- Stands on a humanoid's shoulder plate and carries the joint that turns the head.
- Datum: top of the shoulder plate, z = 0, on the neck axis.
- Shoulder plate: 60 mm deep front to back, with a 14 mm pilot hole and two 3 mm dowels standing 4 mm up, at radii 10.5 and 11.5 mm on opposite sides.
- Neck joint: fixed face at z = 44, with a 14 mm pilot standing 2 mm out and the same dowel pattern. Its six M4 threads on a 23 mm circle take long screws from under the shoulder plate.
- The body covers leave an 89 mm round opening, top surface at z = 17, that must look closed.
- Two cables, 4 and 3 mm, pass up the centre.
- Peak torque 52 N m.
- 50 a year, indoors.

Everything here is round and on one axis, so it is a turned part with drilled holes. Loads are small: 52 N m over six M4 screws on a 23 mm circle is 0.75 kN each, and 6061-T6 does.

The lower 23 mm is an 88 mm disc. It fills the cover's opening with 0.5 mm all round and stands 6 mm above it, so no separate collar is needed. Above it the post narrows to 46 mm. I leave the disc solid, which keeps the turning simple, though it weighs nearly 0.4 kg.

A 14 mm spigot below and a 14 mm recess above centre the joint on the plate. The 10 mm bore takes both cables side by side. The long screws run in 6 mm holes, with 1 mm of play all round, so the dowels alone set the angle. Their holes are 6 mm deep at each end.

CAD program (CadQuery, mm):

```python
"""Neck post."""

import cadquery as cq

WAIST_Z = 970
NECK_Z = 1425
NECK_UP = NECK_Z - WAIST_Z
SLIP = 0.04
LEAD_IN = 0.3
DOWEL_SLIP = 0.02  # a dowel's hole is reamed under size in the piece that keeps it, and over size in the piece that comes off
PILOT_H = 2
BOLTS = 6
PORT_ANGLE = 30
PILOT = 14
OUT_CIRCLE, OUT_SCREW = 23, 4
DOWEL = 3
CUP_CIRCLE = 21
DECK_Z = 411
NECK_POST = 46
NECK_BASE = 88


def dowel_spots():
    """The two dowels of an output stand at different radii, so that a link fits one way only."""
    return [(CUP_CIRCLE / 2, 0), (-CUP_CIRCLE / 2 - 1, 0)]


def dowel_seats(z, way, d, depth, fit):
    """Blind holes for dowels, drilled deeper than they are reamed."""
    spots = cq.Workplane("XY", origin=(0, 0, z)).pushPoints(dowel_spots())
    reamed = spots.circle((d + fit) / 2).extrude(way * depth)
    drilled = spots.circle((d - 0.2) / 2).extrude(way * (depth + 2))
    return reamed.union(drilled)


top = NECK_UP - DECK_Z
pilot_r, base_r, post_r = (PILOT - SLIP) / 2, NECK_BASE / 2, NECK_POST / 2

post = (
    cq.Workplane("XZ")
    .polyline([
        (5, -PILOT_H),
        (pilot_r - LEAD_IN, -PILOT_H), (pilot_r, -PILOT_H + LEAD_IN),
        (pilot_r, 0),
        (base_r - 0.5, 0), (base_r, 0.5),
        (base_r, 23 - 3), (base_r - 3, 23),
        (post_r + 3, 23), (post_r, 23 + 3),
        (post_r, top - 0.5), (post_r - 0.5, top),
        (PILOT / 2 + LEAD_IN, top), (PILOT / 2, top - LEAD_IN),
        (PILOT / 2, top - 3),
        (5, top - 3),
    ])
    .close()
    .revolve(360, (0, 0), (0, 1))
)

screws = (
    cq.Workplane("XY")
    .polarArray(OUT_CIRCLE / 2, PORT_ANGLE, 360, BOLTS)
    .circle((OUT_SCREW + 2) / 2)
    .extrude(top)
)
post = post.cut(screws)

for z, way in ((0, 1), (top, -1)):
    post = post.cut(dowel_seats(z, way, DOWEL, 2 * DOWEL, DOWEL_SLIP))

result = post
```
